When a child forces a toy dog's leg, the drive must slip before its teeth break. This part is fixed to the leg's shaft. An acetal gear is pressed against it and must climb over it at 0.4 to 0.5 N m, greased. Distances run along the shaft from the gear's contact face, away from the gear.

- Shaft: steel hexagon, 6 mm across flats. A retaining clip on it sits at 6.4 mm and takes the thrust.
- Spring: 53 N when engaged, and 6 N more for each millimetre of lift.
- The contact face lies in a round recess of the gear, 15.6 mm across and 3.8 mm deep. The face can be shaped to match.
- The case wall, from 4.6 to 6.1 mm, has a 10.2 mm hole in which this part also carries the shaft.
- Dry, slip may reach 0.6 N m.

Quantity: 200,000 a year.

Slip torque comes from ramp angle, radius and spring. Six radial ridges, 0.8 mm high with 35° flanks, reach out to a radius of 7.3 mm. At full lift the spring gives 58 N, so 58 × 7.3 × tan(35° + 8.5°) = 0.40 N m with greased friction of 0.15. Friction in the gear's bore and teeth adds the rest.

The gear is acetal, so the dog is moulded in PA6; the two run well together. Its disc is 15 mm across and 3 mm thick, which leaves 0.3 mm all round in the recess. A gate mark on the rim could rub there, so the rim has a flat 0.4 mm deep for it.

Behind the disc, a 12 mm collar stops 0.2 mm short of the case, and a 10 mm journal runs through the wall to the clip. The hexagonal bore is 0.05 mm tight, with a lead-in at the ridge end, so the dog presses on without play.

The model, in FreeCAD:

```python
"""Clutch dog. Drives the shaft and is its journal in the case wall; the clip takes the spring's thrust.

Z runs along the shaft, away from the gear; the contact face lies at Z = 5.6.
"""

import math
import FreeCAD as App
import Part
from FreeCAD import Vector

OUTPUT_Y = (-1, 2.6, 5.6, 9.4)  # spring's pilot, back, ratchet, rim
CASE_Y = 10.2
HEX = 6
HEX_GRIP = 0.05
CLIP_Y = 12
JOURNAL_D = 10
DOG_D, DOG_T, DOG_FLAT = 15, 3, 0.4  # the flat on its rim keeps the gate's vestige off the output gear
RATCHET = (6, 0.8, 0.8, 35, 4.4)  # ridges, height, tip, slope of the flanks, inner radius


def hex_bore(z0, z1, fit=-HEX_GRIP):
    """Goes onto the shaft's hexagon."""
    radius = (HEX + fit) / 2 / math.cos(math.radians(30))
    corners = [Vector(radius * math.cos(math.radians(60 * k)), radius * math.sin(math.radians(60 * k)), z0) for k in range(6)]
    return Part.Face(Part.makePolygon(corners + corners[:1])).extrude(Vector(0, 0, z1 - z0))


def ratchet(z):
    """Radial ridges with sloping flanks, hanging from z."""
    ridges, high, tip, slope, inner = RATCHET
    root = tip / 2 + high / math.tan(math.radians(slope))
    corners = [
        Vector(inner, root, z),
        Vector(inner, tip / 2, z - high),
        Vector(inner, -tip / 2, z - high),
        Vector(inner, -root, z),
    ]
    profile = Part.Face(Part.makePolygon(corners + corners[:1]))
    ridge = profile.extrude(Vector(DOG_D / 2 - 0.2 - inner, 0, 0))
    return [ridge.rotated(Vector(0, 0, 0), Vector(0, 0, 1), 360 * k / ridges) for k in range(ridges)]


face = OUTPUT_Y[2]
back = face + DOG_T

dog = Part.makeCylinder(DOG_D / 2, DOG_T, Vector(0, 0, face))
collar = Part.makeCylinder((JOURNAL_D + 2) / 2, CASE_Y - 0.2 - back, Vector(0, 0, back))
journal = Part.makeCylinder(JOURNAL_D / 2, CLIP_Y - back, Vector(0, 0, back))
dog = dog.multiFuse([collar, journal, *ratchet(face)]).removeSplitter()
dog = dog.makeChamfer(0.3, [e for e in dog.Edges if abs(e.CenterOfMass.z - CLIP_Y) < 0.001])

dog = dog.cut(hex_bore(0, CLIP_Y))
dog = dog.cut(Part.makeCone((HEX + 1.3) / 2, (HEX + 1.3) / 2 - 0.7, 0.7, Vector(0, 0, face)))
dog = dog.cut(Part.makeBox(2 * DOG_D, DOG_D / 2 + DOG_FLAT, DOG_T, Vector(-DOG_D, DOG_D / 2 - DOG_FLAT, face)))

result = dog.removeSplitter()
Part.show(result)
```
